At the upper end of an upright servo motor, this housing holds the rear bearing, a brake, the encoder and two cable sockets, keeps out dust and splashes, and takes up to 6.6 Nm from the brake. Heights are from the stator housing's end face (82 mm square, 74 mm bore, M3 threads at ± 21.5 by ± 37.5 mm): a 15 × 32 × 9 mm bearing that must slide sits from −29.5 mm, the brake, 54 × 25 mm with three M3 screws on 47 mm, from −19 mm, the encoder's body, centred on 54 mm with M3 screws 61 mm apart, at 13 mm, and the lid at 52 mm, with M3 screws at ± 37.5 by ± 21.5 mm. The sockets, each with four M2.5 screws 16 mm apart, sit on one side at 27 mm, 14 mm either side of the middle and 44.5 mm from the axis; five winding leads and an earth wire must reach them, and the brake must come out without opening the lower joint; 120 a year.

Since the brake must come out from above, the inside is a well that widens upwards: 32 mm for the bearing, 54 mm for the brake, then 73 mm for encoder and leads. Each step is the next piece's seat.

A skirt of 73.6 mm reaches 30 mm down into the stator housing and puts the bearing there, which saves height. It also guides the housing onto the bearing during assembly.

I mill it from a block of 6061-T6, with spigot and bearing seat in one set-up. The lower screws sit on 5 mm lugs and are reached through grooves in the outside, so their holes stay outside the sealed room. The wall behind the grooves is still 3 mm.

The lower joint has neither groove nor gasket, and as bare metal on metal it would let splashes creep through to the winding. So before the housing goes on, its clean, unpainted joint face gets a thin, unbroken bead of flange sealant all round the spigot, inside the four screws. They press it to a film, so the heights hold. The brake comes out without disturbing it; whoever does open this joint cleans both faces and lays a new bead.

The leads rise through a 14 mm hole beside the brake. An M4 thread on the ledge takes the earth, and its seat stays unpainted. So do the lugs under the heads of the four lower screws: the film of sealant can insulate, and these screws then carry the earth on to the stator housing. A continuity check between the two housings proves it on each motor. A flat pad on one side carries the sockets, with an 11 mm hole behind each.

The model, in CadQuery:

```python
"""Rear housing. Its skirt reaches down the stator housing to the rear bearing; brake and encoder go into the well over it from above.

z counts upwards from the motor's flange face: the stator housing's end face is at z = 144. The sockets face +x.
The joint face at z = 144 stays unpainted and is fitted with a bead of flange sealant round the spigot, inside the screws.
The screws' seats on the lugs, at z = 149, stay unpainted too: the screws carry the earth to the stator housing.
"""

from math import cos, radians, sin, sqrt
import cadquery as cq

SLIP = 0.04
LEAD_IN = 0.5
CLEAR = {2: 2.2, 2.5: 2.7, 3: 3.4, 4: 4.5, 5: 5.5, 6: 6.6}
PITCH = {2: 0.4, 2.5: 0.45, 3: 0.5, 4: 0.7, 5: 0.8, 6: 1.0}
BEARINGS = {"6000": (10, 26, 8), "6002": (15, 32, 9), "6005": (25, 47, 12), "6203": (17, 40, 12), "7203": (17, 40, 12)}
FRAME = 82
FLUTE_AT = 39.5
FLUTE_R = 15
HOUSING_TOP = 144
REAR_TOP = 196
TIE_X, TIE_Y, GROOVE_X, GROOVE_Y, GROOVE_R, LUG_T = 21.5, 37.5, 16.5, 33.5, 6, 5
TIES = [(i * TIE_X, j * TIE_Y) for i in (-1, 1) for j in (-1, 1)]
LID_SCREWS = [(y, x) for x, y in TIES]
TIE_THREAD = 8
SOCKET_PAD_X, SOCKET_PAD_TOP, SOCKET_Y, SOCKET_Z = 44.5, 186, 14, 171
SOCKET_SCREW_PITCH = 16
SOCKET_THREAD = 5.7
STATOR_D = 74
SHIELD_SPIGOT = 4
FLOOR_Z = 114
FLOOR_TOP = 125
LEDGE_Z = 157
SKIRT_D = 73.6
REAR_ROOM_D = 73
BRAKE_D = 54
BRAKE_PCD = 47
LEAD_HOLE, LEAD_HOLE_D, WING_THREAD = (0, 28), 14, 7
EARTH_AT = (24, 19.5)
EARTH_THREAD = 8
WING_X = 30.5


def polar(r, angle):
    return (r * cos(radians(angle)), r * sin(radians(angle)))


def circle_of(pcd, count, start=0):
    return [polar(pcd / 2, start + k * 360 / count) for k in range(count)]


def turned(points):
    """A piece turned about the z axis from its (r, z) line."""
    return cq.Workplane("XZ").polyline(points).close().revolve(360, (0, 0, 0), (0, 1, 0))


def tap_drill_depth(size, thread):
    return thread + 3 * PITCH[size]


def plain_holes(plane, points, d, depth):
    return cq.Workplane(plane).pushPoints(points).circle(d / 2).extrude(-depth)


def tapped_holes(plane, points, size, thread):
    """Blind threads that go down from a plane, each with its tap drill's hole beyond."""
    drilled = plain_holes(plane, points, size - PITCH[size], tap_drill_depth(size, thread))
    return plain_holes(plane, points, size, thread).union(drilled)


def level(z):
    """The plane at height z, facing up."""
    return cq.Plane(origin=(0, 0, z), xDir=(1, 0, 0), normal=(0, 0, 1))


BRAKE_SCREWS = circle_of(BRAKE_PCD, 3, 30)
WING_SCREWS = circle_of(2 * WING_X, 2)
SOCKETS = [(-SOCKET_Y, SOCKET_Z), (SOCKET_Y, SOCKET_Z)]
SOCKET_SCREWS = [(i * SOCKET_SCREW_PITCH / 2, j * SOCKET_SCREW_PITCH / 2) for i in (-1, 1) for j in (-1, 1)]
PAD_SCREWS = [(y + u, z + v) for y, z in SOCKETS for u, v in SOCKET_SCREWS]
SOCKET_HOLE_D, SOCKET_HOLE_L = 11, 15

# The square with fluted corners; the pad on its +x side carries the sockets
side = FRAME / 2
flute_end = FLUTE_AT - sqrt(FLUTE_R**2 - (side - FLUTE_AT) ** 2)
flute_mid = FLUTE_AT - FLUTE_R / sqrt(2)
housing = (
    cq.Workplane(level(HOUSING_TOP))
    .moveTo(SOCKET_PAD_X, 0)
    .lineTo(SOCKET_PAD_X, FLUTE_AT - FLUTE_R)
    .lineTo(FLUTE_AT, FLUTE_AT - FLUTE_R)
    .threePointArc((flute_mid, flute_mid), (flute_end, side))
    .lineTo(-flute_end, side)
    .threePointArc((-flute_mid, flute_mid), (-side, flute_end))
    .lineTo(-side, 0)
    .mirrorX()
    .extrude(REAR_TOP - HOUSING_TOP)
)

# Grooves lead down to the rear housing's screws
grooves = (
    cq.Workplane(level(HOUSING_TOP + LUG_T))
    .rarray(2 * (GROOVE_X + FLUTE_R), 2 * (GROOVE_Y + FLUTE_R), 2, 2)
    .rect(2 * FLUTE_R, 2 * FLUTE_R)
    .extrude(REAR_TOP - HOUSING_TOP - LUG_T)
    .edges("|Z")
    .fillet(GROOVE_R)
)
above_pad = cq.Workplane("XY", origin=(side, 0, SOCKET_PAD_TOP)).box(FRAME, FRAME, FRAME, centered=(False, True, False))
housing = housing.cut(grooves).cut(above_pad)

# Skirt and spigot
skirt_r, spigot_r = SKIRT_D / 2, (STATOR_D - SLIP) / 2
spigot_z = HOUSING_TOP - SHIELD_SPIGOT
skirt = turned([
    (0, FLOOR_Z),
    (skirt_r - LEAD_IN, FLOOR_Z),
    (skirt_r, FLOOR_Z + LEAD_IN),
    (skirt_r, spigot_z),
    (spigot_r, spigot_z + spigot_r - skirt_r),
    (spigot_r, HOUSING_TOP + 1 - LEAD_IN),
    (spigot_r - LEAD_IN, HOUSING_TOP + 1),
    (0, HOUSING_TOP + 1),
])

# Bearing seat, brake well and encoder room
bearing_r, brake_r, room_r = BEARINGS["6002"][1] / 2, BRAKE_D / 2, REAR_ROOM_D / 2
bore = turned([
    (0, FLOOR_Z),
    (bearing_r + LEAD_IN, FLOOR_Z),
    (bearing_r, FLOOR_Z + LEAD_IN),
    (bearing_r, FLOOR_TOP),
    (brake_r, FLOOR_TOP),
    (brake_r, LEDGE_Z - LEAD_IN),
    (brake_r + LEAD_IN, LEDGE_Z),
    (room_r, LEDGE_Z),
    (room_r, REAR_TOP - LEAD_IN),
    (room_r + LEAD_IN, REAR_TOP),
    (0, REAR_TOP),
])
housing = housing.union(skirt).cut(bore)

pad_face = cq.Plane(origin=(SOCKET_PAD_X, 0, 0), xDir=(0, 1, 0), normal=(1, 0, 0))
result = (
    housing
    .cut(plain_holes(level(HOUSING_TOP + LUG_T), TIES, CLEAR[3], LUG_T))
    .cut(plain_holes(level(LEDGE_Z), [LEAD_HOLE], LEAD_HOLE_D, LEDGE_Z - FLOOR_Z))
    .cut(plain_holes(level(FLOOR_TOP), BRAKE_SCREWS, 3, FLOOR_TOP - FLOOR_Z))
    .cut(tapped_holes(level(REAR_TOP), LID_SCREWS, 3, TIE_THREAD))
    .cut(tapped_holes(level(LEDGE_Z), WING_SCREWS, 3, WING_THREAD))
    .cut(tapped_holes(level(LEDGE_Z), [EARTH_AT], 4, EARTH_THREAD))
    .cut(plain_holes(pad_face, SOCKETS, SOCKET_HOLE_D, SOCKET_HOLE_L))
    .cut(tapped_holes(pad_face, PAD_SCREWS, 2.5, SOCKET_THREAD))
)
```
